A robot's fixed left arm hangs from a shoulder cap on its torso. The cap is visible and painted; 100 a year. x is outward and y to the rear from the neck's axis; heights are from the floor.

- Two pegs, 18 mm across, stand out from the torso at y = 15, heights 1,114 and 1,165, and end at x = 157. The lower one has an M6 thread in its end.
- The torso's side has a half width of 141 mm at 1,090, 146 at 1,160 and 140 at 1,203, and falls to 112 at 1,227. At these heights it reaches 113, 92, 75 and 61 mm to the front, and 96, 90, 77 and 63 to the rear; exponents 2.4 to 2.8. From y = 0 the side also leans in by 2° toward front and rear.
- The arm's tubular spigot, 52 mm across and 8 mm high, enters from below at x = 176, y = 15, height 1,086.
- A guest may pull the arm fore or aft with 100 N at height 928.
- The arm must come off from outside with one hand tool.

The cap wraps round a curved torso and needs sockets deep inside, which no simple mould releases. At this volume I print it in resin, 2.5 mm thick.

A 4 mm bulkhead stands just outside the torso's skin and carries two sockets, 18.5 mm across and 9 mm deep. The pull of 100 N acts 186 mm below the lower peg. With the pegs 51 mm apart, that one takes 100 + 100 x 186 / 51 = 465 N, or 2.9 MPa on its socket. So the pegs stop the arm from turning, and a single M6 bolt into the lower peg only holds the cap on.

The bolt goes in through a round boss, 32 mm across, and a tube that backs the bulkhead. Its head lies in a recess 20 mm wide and 8 mm deep. The floor is 6 mm thick, with a 52.3 mm hole in which the arm's spigot is bonded. Toward the torso the cap is cut to leave 0.7 mm.

The model, in CadQuery:

```python
"""Left shoulder."""

import math
import cadquery as cq

CLEAR = {3: 3.4, 4: 4.5, 5: 5.5, 6: 6.6, 8: 9}
BOND = 0.15
TORSO_ROWS = [(815, 114, -98, 98, 2.2, 2.2), (885, 114, -98, 98, 2.2, 2.2), (920, 118, -99, 95, 2.3, 2.3), (945, 124, -105, 93, 2.6, 2.4),
              (972, 131, -116, 93, 2.9, 2.5), (1030, 137, -120, 95, 2.9, 2.6), (1090, 141, -113, 96, 2.8, 2.7), (1160, 146, -92, 90, 2.7, 2.7),
              (1203, 140, -75, 77, 2.6, 2.6), (1227, 112, -61, 63, 2.4, 2.4), (1240, 72, -52, 53, 2.1, 2.1), (1254, 48, -46, 46, 2, 2),
              (1268, 45, -45, 45, 2, 2), (1295, 45, -45, 45, 2, 2)]
DRAFT = 2
SHOULDER_ROWS = [(1086, 42, -42, 42, 3, 3), (1125, 45, -45, 45, 3, 3), (1170, 45, -45, 45, 2.8, 2.8), (1197, 39, -39, 39, 2.6, 2.6),
                 (1211, 29, -29, 29, 2.4, 2.4), (1218, 16, -16, 16, 2.1, 2.1), (1220, 5, -5, 5, 2, 2)]
SHOULDER_X = 171
ARM_X = 176
ARM_Y = 15
ARM_WALL = 2.5
SHOULDER_Z = SHOULDER_ROWS[0][0]
ARM_D = 62
BOSS_Z, BOSS_D, BOSS_X, BOSS_RECESS = 1114, 32, 220, 8
PEG_Z, PEG_D, PEG_X, PEG_GRIP = 1165, 18, 157, 9
Z = cq.Vector(0, 0, 1)
SIDES = (1, -1)
UPRIGHT = cq.Plane(origin=(0, 0, 0), xDir=(0, 0, 1), normal=(0, 1, 0))


def even(rows, count):
    """Rows at even steps, on smooth curves that pass through the given ones and never overshoot them."""
    steps = [math.hypot(b[0] - a[0], max(abs(v - u) for u, v in zip(a[1:4], b[1:4]))) for a, b in zip(rows, rows[1:])]
    rates = [[(v - u) / h for u, v in zip(a, b)] for a, b, h in zip(rows, rows[1:], steps)]
    slopes = [rates[0], *([2 * p * q / (p + q) if p * q > 0 else 0 for p, q in zip(a, b)] for a, b in zip(rates, rates[1:])), rates[-1]]
    out = []
    for i in range(count):
        s, k = i * sum(steps) / (count - 1), 0
        while k < len(steps) - 1 and s > steps[k]:
            s, k = s - steps[k], k + 1
        t, h = s / steps[k], steps[k]
        out.append([(1 + 2 * t) * (1 - t) ** 2 * a + t * (1 - t) ** 2 * h * p + t * t * (3 - 2 * t) * b + t * t * (t - 1) * h * q
                    for a, b, p, q in zip(rows[k], rows[k + 1], slopes[k], slopes[k + 1])])
    return out


def arch(s, half, high, fullness, draft):
    """Thirteen even points over one half of a section, which leans in from the parting by the draft."""
    lean, turns = math.tan(math.radians(draft)) * abs(high), [k * math.pi / 400 for k in range(401)]
    rise = [math.sin(t) ** (2 / fullness) if 0 < k < 400 else 0 for k, t in enumerate(turns)]
    fine = [cq.Vector(s, (half - lean * r) * math.copysign(abs(math.cos(t)) ** (2 / fullness), math.cos(t)), high * r) for t, r in zip(turns, rise)]
    run = [0]
    for a, b in zip(fine, fine[1:]):
        run.append(run[-1] + (b - a).Length)
    points = [fine[0]]
    for k in range(1, 12):
        d = run[-1] * k / 12
        i = sum(r <= d for r in run) - 1
        points.append(fine[i] + (fine[i + 1] - fine[i]) * ((d - run[i]) / (run[i + 1] - run[i])))
    return [*points, fine[-1]]


def arch_edge(points, draft):
    step, lean = sum((b - a).Length for a, b in zip(points, points[1:])) / 12, math.tan(math.radians(draft))
    ways = [cq.Vector(0, -lean, way * math.copysign(1, points[6].z)).normalized() * step for way in SIDES]
    return cq.Edge.makeSpline(points, tangents=ways, parameters=list(range(13)), scale=False)


def sculpted(rows, plane, count, wall=0, draft=0):
    """A smooth solid through the rows; with a wall, the room inside a shell of that thickness."""
    rows = even(rows, count)
    halves = [[arch(r[0], r[1], r[2 + side], r[4 + side], draft) for r in rows] for side in (0, 1)]

    def inward(net, i, j):
        along = net[min(i + 1, count - 1)][j] - net[max(i - 1, 0)][j]
        across = net[i][j + 1] - net[i][j - 1] if 0 < j < 12 else Z
        normal = along.cross(across).normalized()
        return net[i][j] - normal * (wall * math.copysign(1, normal.y * net[i][j].y + normal.z * net[i][j].z))

    halves = [[[inward(net, i, j) for j in range(13)] for i in range(count)] for net in halves]
    for end in (0, -1):
        s = halves[0][end][0].x
        for net in halves:
            net[end] = [cq.Vector(s, p.y, p.z) for p in net[end]]
    sections = [cq.Wire.assembleEdges([arch_edge(net[i], draft) for net in halves]) for i in range(count)]
    return cq.Workplane(obj=cq.Solid.makeLoft([w.moved(cq.Location(plane)) for w in sections]))


def make_left_shoulder():
    """A hollow cap that hugs the torso. A bulkhead holds the two pegs' sockets; one bolt goes in through the round boss on its side."""
    middle, socket, floor = (SHOULDER_X, ARM_Y, 0), PEG_X - PEG_GRIP, 6
    room = sculpted(SHOULDER_ROWS, UPRIGHT, 18, ARM_WALL).translate(middle)
    shoulder = sculpted(SHOULDER_ROWS, UPRIGHT, 18).translate(middle)
    for x0, x1 in ((0, socket), (socket + 4, 300)):
        slab = (cq.Workplane("XY", origin=(x0, 0, SHOULDER_Z + floor))
                .box(x1 - x0, 2000, 1300 - SHOULDER_Z - floor, centered=(False, True, False)))
        shoulder = shoulder.cut(room.intersect(slab))
    shoulder = shoulder.cut(sculpted(TORSO_ROWS, UPRIGHT, 40, -0.7, DRAFT))

    bulkhead = cq.Workplane("YZ", origin=(socket, ARM_Y, 0))
    side = cq.Workplane("YZ", origin=(BOSS_X, ARM_Y, BOSS_Z))
    shoulder = (
        shoulder
        .union(bulkhead.pushPoints([(0, BOSS_Z), (0, PEG_Z)]).circle((PEG_D + 8) / 2).extrude(PEG_GRIP + 4))
        .union(bulkhead.center(0, BOSS_Z).circle((PEG_D + 2) / 2).extrude(BOSS_X - 6 - socket))
        .union(side.circle(BOSS_D / 2).extrude(-12).edges(">X").chamfer(1.5))
    )
    for z in (BOSS_Z, PEG_Z):
        shoulder = shoulder.cut(
            cq.Workplane("XY", origin=(socket, ARM_Y, z))
            .polyline([(0, 0), (0, PEG_D / 2 + 1), (0.75, PEG_D / 2 + 0.25), (PEG_GRIP, PEG_D / 2 + 0.25), (PEG_GRIP, 0)])
            .close()
            .revolve(360, (0, 0, 0), (1, 0, 0))
        )
    return (
        shoulder
        .cut(bulkhead.center(0, BOSS_Z).circle(CLEAR[6] / 2).extrude(100))
        .cut(side.circle(10).extrude(-BOSS_RECESS))
        .cut(cq.Workplane("XY", origin=(ARM_X, ARM_Y, SHOULDER_Z)).circle((ARM_D - 10 + 2 * BOND) / 2).extrude(floor + 3))
    )


result = make_left_shoulder()
```
